An obstacle radar of 95 g looks forward from the front crossbar of a farm drone, and needs a bracket. Datum is the axis of the crossbar, a horizontal 16 mm tube, at the radar's middle. The tube has vertical 4.5 mm holes 16 mm to either side. The radar's flat back must stand upright, 13 mm ahead of the axis, with its middle 6 mm below it; its two 3.4 mm holes lie 39 mm to either side and 8 mm above the axis, and its screws go in from the front. To one side another bracket begins 47 mm away. Landings load it with three times the radar's weight. Mud, spray and hosing are normal; one per drone, 300 a year.

The load is under 3 N, so stiffness and access decide. A 2 mm sheet of 5052 with one right-angle bend is enough: one flange lies flat under the tube and the other stands up in front of it.

The lower flange carries two 4.5 mm holes for bolts through the tube. Two bolts keep the radar pointing straight ahead.

The upright's front face is 13 mm from the axis, so its back clears the tube by 3 mm. Loose nuts would be awkward to hold in that gap. The 4.2 mm holes therefore take M3 clinch nuts, pressed in beforehand, and the radar is screwed on from the front.

The bracket is 91 mm wide. That leaves 6.5 mm from nut centre to edge, and 1.5 mm to the neighbour. The bend's inside radius is 2 mm, one thickness. It is anodised against fertiliser.

CAD program (CadQuery, mm):

```python
"""Radar bracket."""

import cadquery as cq

CLEAR = {3: 3.4, 4: 4.5, 5: 5.5}  # clearance holes
CLINCH_HOLE = 4.2
BAR_D = 16
SHEET_T = 2
RADAR = (68, 22, 58)
RADAR_FLANGE = 86
RADAR_RISE = -6
RADAR_SCREW = (39, 14)
RADAR_BOLT_X = 16

SHELF_FRONT = -BAR_D / 2 - 2 - SHEET_T / 2
RADAR_Y = SHELF_FRONT - 1

width = RADAR_FLANGE + 5
back = BAR_D / 2 + 1
top = RADAR_RISE + RADAR[2] / 2
outer = (RADAR_Y - SHEET_T / 2, -BAR_D / 2 - SHEET_T)
inner = (RADAR_Y + SHEET_T / 2, -BAR_D / 2)

# the sheet, bent to an inside radius of one thickness
bracket = (
    cq.Workplane("YZ", origin=(-width / 2, 0, 0))
    .polyline([(back, outer[1]), outer, (outer[0], top), (inner[0], top), inner, (back, inner[1])])
    .close()
    .extrude(width)
    .edges("|X and <Y and <Z")
    .fillet(2 * SHEET_T)
    .edges(cq.selectors.NearestToPointSelector((0, *inner)))
    .fillet(SHEET_T)
)

# bolts through the shelf
bracket = (
    bracket.copyWorkplane(cq.Workplane("XY"))
    .pushPoints([(s * RADAR_BOLT_X, 0) for s in (-1, 1)])
    .hole(CLEAR[4])
)

# clinch holes for the radar's screws
bracket = (
    bracket.copyWorkplane(cq.Workplane("XZ", origin=(0, outer[0], 0)))
    .pushPoints([(s * RADAR_SCREW[0], RADAR_RISE + RADAR_SCREW[1]) for s in (-1, 1)])
    .hole(CLINCH_HOLE)
)

result = bracket
```
